- Seals both the inlet and the exhaust of a brake valve with one ring-shaped surface.
- Carrier (datum: top of its head): an aluminium sleeve with a 25.6 mm head, 2 mm thick, edges chamfered 0.3 mm; 16.5 mm bore; 20 mm tube below.
- From above, a fixed inlet seat of 23.1 mm with a 0.5 mm edge radius, and a moving exhaust seat of 20 mm with a 0.3 mm radius.
- A steel cup holds it from below: 28.4 mm inside, inner corner 1.2 mm, floor 3 mm below datum.
- Inlet seat load up to 175 N with 13 bar of supply. Air may not get behind it or lift it off.
- With the valve shut, the inlet seat stands 2.5 mm above the datum.
- Compressed air with traces of oil, -40 to +80 °C. Yearly need: 100,000.

Oil in the air and the cold call for a low-temperature nitrile rubber. It is compression moulded straight onto the primed sleeve, so the bond keeps air from getting behind it.

The sealing layer is 2.5 mm thick, to reach the inlet seat. The inlet seat presses with 175 / (π x 23.1) = 2.4 N/mm and should sink in by about 0.3 mm, an estimate to be tested; that takes up small errors of squareness. Both seats lie over the metal head.

The rubber also wraps the head's rim and runs 1 mm under it, so it is locked on as well as bonded. Outside it is 28.4 mm, with a 1.2 mm lower corner, to fill the cup. The bore is 17 mm, which leaves a 0.25 mm land of bare metal round the sleeve's bore for the mould to shut on. The mould parts so that flash falls on the rim, away from the sealing surface.

The model, in CadQuery:

```python
"""Valve face. Vulcanised round the sleeve's head, and has the same origin"""

import cadquery as cq

SLEEVE_R, SLEEVE_L, HEAD_R, HEAD_T, HEAD_EDGE = 10, 26, 12.8, 2, 0.3
FACE_R, FACE_BORE_R, FACE_T, LIP_T = 14.2, 8.5, 2.5, 1
CUP_ROUND = 1.2


def make_valve_sleeve():
    """The top of its head lies on z = 0"""
    head = cq.Workplane("XY").circle(HEAD_R).extrude(-HEAD_T).edges("%CIRCLE").chamfer(HEAD_EDGE)
    return head.union(cq.Workplane("XY").circle(SLEEVE_R).extrude(-SLEEVE_L))


low = -HEAD_T - LIP_T
face = (
    cq.Workplane("XY", origin=(0, 0, low))
    .circle(FACE_R)
    .circle(FACE_BORE_R)
    .extrude(FACE_T - low)
)
face = face.faces("<Z").edges(cq.selectors.RadiusNthSelector(-1)).fillet(CUP_ROUND)
face = face.faces(">Z").edges(cq.selectors.RadiusNthSelector(-1)).fillet(0.5)

result = face.cut(make_valve_sleeve())
```
